A robot thumb rolls about its own length, and this piece is the rolling part: it holds the next hinge and that hinge's gearmotor. Distances run back from the hinge's centre. Two ball bearings, 15 × 21 × 4 mm, lie side by side from 10 to 18 mm. The gearmotor, 13 mm round and 12.4 long, has its face at 8.9. A flat key, 14.2 × 4.5 × 1.5 mm, turns the piece from behind, between 21.45 and 22.95, with up to 0.84 N m. Between 8.7 and 10 mm, two fixed horns with an inner radius of 10.8 must stop the roll just beyond 105 degrees; the space there ends at 11.7 radius. The hinge's bushes, 5.02 mm thick, stop at 5.5 mm either side, with gears between. The thumb's pad, 44.5 mm ahead, takes 20 N. We build 150 a year.

The bearings' bore and the gearmotor leave just 1 mm between them, so the piece is a thin tube: 15 mm outside, 13.04 inside, with the drive put in from behind. That is enough. At the front bearing, 20 × 54.5 = 1.09 N m on a section of 142 mm³ gives 8 MPa. The bearings are loaded more, since they stand only 4 mm apart between centres.

A low step at 10 mm locates the front bearing. Ahead of it is a collar of 20.4 mm with a 5 mm wide lug reaching 11.4, which meets the horns. The rear end has a 4.54 mm notch for the key, with play, so that the key passes torque but doesn't force the axes into line.

The hinge end is a ball of 8.5 mm radius, slotted for the gears and flattened at the sides. A small slot in the wall passes the leads. I turn it from 7075 from both ends, then mill the rest.

CAD program (CadQuery, mm):

```python
"""Thumb carrier. Carries the thumb's MCP drive, and rolls in the metacarpal's two bearings."""

import math
import cadquery as cq

METACARPAL = 46.5
MOTOR_L = 6.8
BOX_D, BOX_L = 13, 5.6
NOSE_L = 1.3  # for the axes with no pinion after it: spread and thumb rotation
SEAT_PLAY = 0.04  # on the diameter of a bonded seat
SLOT, SEAT, CAP = 3.5, 5, 7
WALL_FRONT, WALL_BACK = 5.9, 8.9
FLANGE = 6.5
JOURNAL_L = 2
PINION_BUSH, BUSH_FLANGE = (4, 5.5), 0.5  # it takes the tooth force off the reducer, and the pinion's thrust on its flange
COLLAR_SINK = 0.2  # the pinion's collar stands so far in the seat of that flange
FLANGE_SEAT = BUSH_FLANGE + COLLAR_SINK
KNUCKLE_BALL = 8.3
THUMB_MCP_BALL = 8.5
SLOT_CORNER = 1.5
CROSSBAR = 1.2
LEAD_IN = 0.3
HEX_PLAY = 0.02
FLEX_WIDTH = 2.4
THUMB_RING_D = 10  # the flat ring round the knuckle's cap
TUBE_D = 15
CUP_END = 36.5
COLLAR_D, COLLAR_L = 20.4, 1.1
KEY_WIDTH = 4.5
KEY_THICK = 1.5
FLEX_WAY, FLEX_WAY_AT = (FLEX_WIDTH + 0.9, 1.5), 5.3  # the leads' slot from a tube into its ball
LUG_WIDTH = 5
ROLL_LUG = (11.4, COLLAR_L)
LUG_GAP = 0.2
FAR = 200


def both(size):
    return (-size, size)


def block(xs, ys, zs):
    """A box between the given limits."""
    size = [abs(b - a) for a, b in (xs, ys, zs)]
    middle = tuple((a + b) / 2 for a, b in (xs, ys, zs))
    return cq.Workplane("XY").box(*size).translate(middle)


def rod(d, start, end):
    """A cylinder along x between two limits."""
    return cq.Workplane("YZ", origin=(start, 0, 0)).circle(d / 2).extrude(end - start)


def cheek(radius, d):
    """How far from a ball's middle its surface is d across."""
    return round(math.sqrt(radius ** 2 - d ** 2 / 4), 1)


THUMB_CHEEK = cheek(THUMB_MCP_BALL, THUMB_RING_D)  # the same at both of the thumb's hinges


def root_face(radius):
    """Where a link's body begins, clear of the ball that its tongue turns in."""
    return radius + 0.3


ROLL_FLANGE = root_face(KNUCKLE_BALL) + CROSSBAR + MOTOR_L + BOX_L  # front of the roll drive's reducer
ROLL_END = ROLL_FLANGE + NOSE_L + 0.05 - METACARPAL
COLLAR_BACK = CUP_END - METACARPAL
ROLL_COLLAR = (COLLAR_BACK + LUG_GAP, COLLAR_BACK + LUG_GAP + COLLAR_L)
ROLL_PROFILE = [(0, THUMB_CHEEK - 0.2), (-WALL_FRONT, THUMB_CHEEK - 0.2), (-WALL_FRONT - 1.3, TUBE_D / 2), (ROLL_COLLAR[0], TUBE_D / 2),
                (ROLL_COLLAR[0], TUBE_D / 2 + 0.8), (COLLAR_BACK, TUBE_D / 2 + 0.8), (COLLAR_BACK, TUBE_D / 2), (ROLL_END + LEAD_IN, TUBE_D / 2), (ROLL_END, TUBE_D / 2 - LEAD_IN)]

# a collar with a stop's lug toward +y
collar = (
    rod(COLLAR_D, *ROLL_COLLAR)
    .union(block(ROLL_COLLAR, (0, 20), both(LUG_WIDTH / 2)))
    .edges("|X").edges("<Y").fillet(1)
    .intersect(rod(2 * ROLL_LUG[0], *ROLL_COLLAR))
)

# a ball head at the origin on a tube that takes the drive from behind
carrier = (
    cq.Workplane("XY")
    .polyline([(0, 0), *ROLL_PROFILE, (ROLL_END, 0)]).close()
    .revolve(360, (0, 0, 0), (1, 0, 0))
    .union(collar)
    .union(cq.Workplane("XZ").sphere(THUMB_MCP_BALL))
)

# slot, caps' seats and pinion's seat
slot = block((-WALL_FRONT, FAR), both(SLOT), both(FAR)).edges("|Z").edges("<X").fillet(SLOT_CORNER)
cap_seat = (
    cq.Workplane("XY")
    .polyline([
        (0, SLOT + JOURNAL_L),
        (CAP / 2, SLOT + JOURNAL_L),
        (CAP / 2, THUMB_CHEEK - LEAD_IN),
        (CAP / 2 + 2 * LEAD_IN, THUMB_CHEEK + LEAD_IN),
        (0, THUMB_CHEEK + LEAD_IN),
    ]).close()
    .revolve(360, (0, 0, 0), (0, 1, 0))
)
carrier = (
    carrier
    .cut(slot)
    .cut(cap_seat)
    .cut(cap_seat.mirror("XZ"))
    .cut(rod(PINION_BUSH[1], -WALL_BACK - 1, FAR))
    .cut(rod(FLANGE, -WALL_FRONT - FLANGE_SEAT, FAR))
    .cut(cq.Workplane("XZ").circle(SEAT / 2).extrude(FAR, both=True))
)

# the drive's seat and the leads' slot
flex_way = (
    cq.Workplane("YZ", origin=(-WALL_BACK - 1, 0, 0))
    .center(0, -FLEX_WAY_AT)
    .slot2D(*FLEX_WAY)
    .extrude(WALL_BACK + 1)
)
carrier = carrier.cut(rod(BOX_D + SEAT_PLAY, -FAR, -WALL_BACK)).cut(flex_way)

# flat cheeks, and the key across the tube's end
for side in (1, -1):
    carrier = carrier.cut(block(both(THUMB_RING_D / 2 + 0.2), (side * THUMB_CHEEK, side * FAR), both(FAR)))
carrier = carrier.cut(block((-FAR, ROLL_END + KEY_THICK), both(FAR), both(KEY_WIDTH / 2 + HEX_PLAY)))

result = carrier
```
